One shaft carries everything that turns in a 3,000 rpm servo motor; 10,000 a year. z is measured rearward from the mounting face, and the tip is at z −55.

- Customer's end: 24 h6, 50 usable; keyway 8 wide, 4 deep, 36 long, 5 from the tip; M8 thread 20 deep.
- Rubber seal lip for a 30 shaft, between z −2.5 and 4.5.
- Ball bearing, bore 30, z 7 to 23; it must locate the shaft both ways.
- Rotor pack, bore 36, z 28 to 82, with an internal tab 4 wide and 1.5 high.
- Brake hub, bore 25, z 96 to 112, for a 6 × 6 × 14 key.
- Ball bearing, bore 20, z 116 to 130.
- Encoder coupling, bore 10, z 130.5 to 138.5, with an M3 set screw.

The tip takes 980 N radially and 490 N axially; peak torque is 14.4 N m.

Bending governs. At the inner end of the output keyway the lever is 41 mm, so 980 N gives 40 N m. On a modulus of about 1,090 mm³ that is 37 MPa, well within plain C45, which can also be hardened where the seal runs.

I turn it from both ends, then grind the journals between centres. The front centre is a 60° seat for that, 10 mm across at the face and 1.7 deep to where the M8 thread begins. In a plain 90° countersink, a 60° centre would bear only on the thread's edge. A 39 mm collar at z 23 to 28 stops the front bearing on one side and the rotor pack on the other. A circlip groove ahead of the bearing completes the location. Behind the collar the diameters only fall, 36, 32, 25, 20 and 10, so every rear piece slides over the seats that follow.

The pack's seat is knurled for grip, and its keyway runs out to the rear so that the tab can enter. A second circlip groove holds the brake hub. The coupling's stub has a flat for the set screw, so the screw leaves no burr on the fit.

The model, in FreeCAD:

```python
"""Shaft. z is the station. The seal's track is hardened. The core's seat is knurled, and drawn without the crests"""

import math
import FreeCAD as App
import Part
from FreeCAD import Vector

DRAFT = 1
LEAD_IN = 0.5
CLEAR = 90  # a radius outside every piece
PITCH = {2.5: 0.45, 3: 0.5, 4: 0.7, 5: 0.8, 8: 1.25}
TAP_DRILL = {2.5: 2.05, 3: 2.5, 4: 3.3, 5: 4.2, 8: 6.8}
TAP_RUN_OUT = 2  # pitches drilled below a blind thread
KEY = (14, 6, 6)  # DIN 6885 A: long, wide, high
FRONT_BEARING = (30, 62, 16)  # 6206: bore, outside, wide
REAR_BEARING = (20, 47, 14)  # 6204
FRONT_CIRCLIP = (28.6, 1.5, 3.5, 5)  # DIN 471 30: groove, thick, back, lug
HUB_CIRCLIP = (23.9, 1.2, 3, 4.4)  # DIN 471 25
CIRCLIP_PLAY = 0.1
SHAFT_END_AT = -55
FRONT_BEARING_AT = 7
STACK_AT = 30
HUB_AT = 96
REAR_BEARING_AT = 116
STACK_L = 50
CORE_BORE = 36
CORE_GRIP = 0.05
CORE_KEYWAY_W = 4.1
CORE_KEYWAY_DEEP = 1.8
CORE_KEYWAY_FROM = 0.15
BALANCE_T = 2
OUTPUT_D, OUTPUT_L = 23.99, 50
KEYWAY_W, KEYWAY_DEEP, KEYWAY_L, KEYWAY_FROM = 8, 4, 36, 5
END_M, END_THREAD, END_CENTRE_D, REAR_CENTRE_D = 8, 20, 10, 3
TRACK_D, JOURNAL_FIT = 29.97, 0.01
COLLAR_D, WAIST_D, HUB_SEAT_D, STUB_D, STUB_L = 39, 32, 25.04, 9.98, 8
STUB_FLAT, STUB_FLAT_L = 0.5, 6.5  # for the set screw
HUB_KEY_DEEP = 3.5
HUB_L = 16
STACK_END_AT = STACK_AT + STACK_L
KEEPER_AT = FRONT_BEARING_AT + FRONT_BEARING[2]
CORE_SEAT_D = CORE_BORE + CORE_GRIP
HUB_KEY_AT = HUB_AT + HUB_L / 2
WAVE_AT = REAR_BEARING_AT + REAR_BEARING[2]
COUPLING_AT = WAVE_AT + LEAD_IN


def nose(diameter, z, way, size=LEAD_IN):
    """The chamfered end of a round that runs from z in that direction."""
    return [(diameter / 2 - size, z), (diameter / 2, z + way * size)]


SHOULDER_AT, COLLAR_END_AT, KNURL_END_AT = SHAFT_END_AT + OUTPUT_L, STACK_AT - BALANCE_T, STACK_END_AT + BALANCE_T + 2
CORE_KEYWAY_L = KNURL_END_AT + CORE_KEYWAY_W - COLLAR_END_AT  # it runs out toward the rear
CORE_KEYWAY_AT = COLLAR_END_AT + CORE_KEYWAY_FROM + CORE_KEYWAY_L / 2
FRONT_JOURNAL_D, REAR_JOURNAL_D = FRONT_BEARING[0] + JOURNAL_FIT, REAR_BEARING[0] + JOURNAL_FIT  # k5
FRONT_CLIP_GROOVE = (FRONT_CIRCLIP[0] / 2, FRONT_BEARING_AT - FRONT_CIRCLIP[1] - CIRCLIP_PLAY, FRONT_BEARING_AT)
HUB_CLIP_GROOVE = (HUB_CIRCLIP[0] / 2, HUB_AT + HUB_L, HUB_AT + HUB_L + HUB_CIRCLIP[1] + CIRCLIP_PLAY)
CORE_RELIEF = (CORE_SEAT_D / 2 - 0.5, COLLAR_END_AT, COLLAR_END_AT + 1.3)
SHAFT_FRONT = [*nose(OUTPUT_D, SHAFT_END_AT, 1, 1), (OUTPUT_D / 2, SHOULDER_AT), (TRACK_D / 2 - 0.8, SHOULDER_AT), (TRACK_D / 2, SHOULDER_AT + 2), (TRACK_D / 2, FRONT_BEARING_AT - 1),
               (FRONT_JOURNAL_D / 2, FRONT_BEARING_AT - 0.5), (FRONT_JOURNAL_D / 2, KEEPER_AT), *nose(COLLAR_D, KEEPER_AT, 1)]
SHAFT_REAR = [*nose(STUB_D, COUPLING_AT + STUB_L, -1), (STUB_D / 2, COUPLING_AT), *nose(REAR_JOURNAL_D, COUPLING_AT, -1), (REAR_JOURNAL_D / 2, REAR_BEARING_AT),
              *nose(HUB_SEAT_D, REAR_BEARING_AT, -1), (HUB_SEAT_D / 2, HUB_AT), *nose(WAIST_D, HUB_AT, -1), (WAIST_D / 2, KNURL_END_AT),
              *nose(CORE_SEAT_D, KNURL_END_AT, -1, 1), (CORE_SEAT_D / 2, COLLAR_END_AT), (COLLAR_D / 2, COLLAR_END_AT)]


def turned(points):
    """The round whose half section has these (radius, z) corners."""
    corners = [Vector(r, 0, z) for r, z in points]
    section = Part.Face(Part.makePolygon(corners + corners[:1]))
    return section.revolve(Vector(0, 0, 0), Vector(0, 0, 1), 360)


def band(inner, start, end, outer=CLEAR):
    return turned([(inner, start), (outer, start), (outer, end), (inner, end)])


def keyway(floor, length, width, at):
    """A round-ended slot along z, open upward from its floor at that y."""
    r, h = width / 2, (length - width) / 2
    a, b = Vector(-r, floor, at - h), Vector(-r, floor, at + h)
    c, d = Vector(r, floor, at + h), Vector(r, floor, at - h)
    outline = Part.Wire([
        Part.LineSegment(a, b).toShape(),
        Part.Arc(b, Vector(0, floor, at + length / 2), c).toShape(),
        Part.LineSegment(c, d).toShape(),
        Part.Arc(d, Vector(0, floor, at - length / 2), a).toShape(),
    ])
    return Part.Face(outline).extrude(Vector(0, CLEAR, 0))


def slope(length, angle=DRAFT):
    return length * math.tan(math.radians(angle))


def tapped_hole(m, thread, z, way):
    """Blind tapped hole that runs from z in that direction."""
    start, along = Vector(0, 0, z), Vector(0, 0, way)
    hole = Part.makeCylinder(m / 2, thread, start, along)
    drill = Part.makeCylinder(TAP_DRILL[m] / 2, thread + TAP_RUN_OUT * PITCH[m], start, along)
    return hole.fuse(drill).removeSplitter()


rear = COUPLING_AT + STUB_L
shaft = turned([(0, SHAFT_END_AT), *SHAFT_FRONT, *SHAFT_REAR[::-1], (0, rear)])
for groove in (FRONT_CLIP_GROOVE, HUB_CLIP_GROOVE, CORE_RELIEF):
    shaft = shaft.cut(band(*groove))
for seat, deep, length, width, at in ((OUTPUT_D, KEYWAY_DEEP, KEYWAY_L, KEYWAY_W, SHAFT_END_AT + KEYWAY_FROM + KEYWAY_L / 2),
                                      (HUB_SEAT_D, HUB_KEY_DEEP, KEY[0], KEY[1], HUB_KEY_AT),
                                      (CORE_SEAT_D, CORE_KEYWAY_DEEP, CORE_KEYWAY_L, CORE_KEYWAY_W, CORE_KEYWAY_AT)):
    shaft = shaft.cut(keyway(seat / 2 - deep, length, width, at))
shaft = shaft.cut(Part.makeBox(STUB_D, STUB_D, STUB_FLAT_L, Vector(-STUB_D / 2, STUB_D / 2 - STUB_FLAT, rear - STUB_FLAT_L)))
shaft = shaft.cut(tapped_hole(END_M, END_THREAD, SHAFT_END_AT, 1))
shaft = shaft.cut(Part.makeCone(END_CENTRE_D / 2, 0, slope(END_CENTRE_D / 2, 60), Vector(0, 0, SHAFT_END_AT)))
shaft = shaft.cut(Part.makeCone(REAR_CENTRE_D / 2, 0, slope(REAR_CENTRE_D / 2, 60), Vector(0, 0, rear), Vector(0, 0, -1)))

result = shaft.removeSplitter()
Part.show(result)
```
